- A plain bearing for the main pivots of a grapple: arm hubs and the cylinder's base eye.
- Runs on a pin of 49.9 mm diameter, of 42CrMo4 quenched and tempered to 650 MPa yield; its surface is not hardened further.
- Sits in a steel bore of 58 mm H7; 45 mm of length is available in every seat.
- Slow swinging through less than 100°, under up to 54 kN radially.
- Grease comes in two ways. In some seats it arrives from beyond the bush's end. In others it comes through an M6 hole in the seat's wall, 18 mm from one end of the bush, and the bush may be pressed in at any angle.
- Wipers guard the four bushes in the arm hubs, but grit and water get past them in time. The two in the base eye have no seal.
- Six in each head: 480 a year.

Slow movement, high load and grit call for a hard surface more than a soft one. The bush is turned from 16MnCr5, case hardened and ground. The pin is the softer of the two and will probably wear first; it draws out for a new one, while the bush has to be pressed out. The pressure is 54,000 / (50 × 45) = 24 MPa.

The outside is 58.09 mm, so it presses into its 58 mm seat with about 0.09 mm of interference. The bore is ground to 50 mm. Pressing closes it by about 0.05 mm, which leaves some 0.05 mm of play on the pin.

A groove 10 mm wide and 0.65 mm deep runs round the outside at mid-length. It overlaps the seat's grease hole and leads the grease to a single 3 mm hole through the wall. The fitter therefore needn't line up anything.

Both ends have 0.6 mm chamfers for pressing in. One bush serves all six seats, so there is one part to grind and stock.

CAD program (CadQuery, mm):

```python
"""Main bush."""

import cadquery as cq

MAIN_PIN, MAIN_BUSH, MAIN_BUSH_L = 50, 58, 45  # the pins' bar is bought quenched and tempered, 650 MPa yield
PRESS = 0.09


def sleeve(outer, bore, z0, z1):
    """A ring between two heights."""
    return cq.Workplane("XY", origin=(0, 0, z0)).circle(outer / 2).circle(bore / 2).extrude(z1 - z0)


def bush_hole(outer, bore, length):
    return cq.Workplane("YZ", origin=(outer / 2, 0, length / 2)).circle(3 / 2).extrude(-((outer - bore) / 2 + 0.2))


outer = MAIN_BUSH
bore = MAIN_PIN
length = MAIN_BUSH_L
channel = 10

result = (
    sleeve(outer + PRESS, bore, 0, length)
    .edges("%CIRCLE")
    .chamfer(0.6)
    .cut(sleeve(outer + 1, outer - 1.2, (length - channel) / 2, (length + channel) / 2))  # leads the grease round to its hole
    .cut(bush_hole(outer, bore, length))
)
```
